An emergency stop button on a bench robot's sloping control panel needs a background that marks it out, as ISO 13850 asks.

- Datum: the button's axis, on the panel's surface.
- The button's M16 barrel passes through a 16.2 mm hole in the panel.
- Its 20 mm flange is drawn against the panel by a nut from behind. Whatever lies between is clamped.
- The red head is 30 mm across and stands clear of the surface.
- The panel is flat and black for at least 30 mm all round the axis.
- Load: a hand striking the button with 200 N.
- Indoors, wiped clean.
- 300 a year.

The standard calls for a yellow background behind the red head, so the disc is cut from yellow PET film. The colour is in the film and cannot wear off like a print.

Its outside is 40 mm. Seen from the front, that leaves a 5 mm yellow ring all round the 30 mm head, well inside the flat panel.

The hole is 16.2 mm, the same as the panel's, so the barrel centres the disc. The flange clamps it and no adhesive is needed.

A 200 N blow presses on the ring between 16.2 and 20 mm, an area of 108 mm². That is 1.9 MPa, which PET bears easily. At 0.5 mm it adds little to the thickness that the nut must span.

Laser cutting gives both circles in one pass, without a tool.

CAD program (CadQuery, mm):

```python
"""Stop disc."""

import cadquery as cq

OVERLAY_T = 0.5
STOP_HOLE = 16.2
STOP_DISC = 40

disc = (
    cq.Workplane("XY")
    .circle(STOP_DISC / 2)
    .circle(STOP_HOLE / 2)
    .extrude(OVERLAY_T)
)

result = disc
```
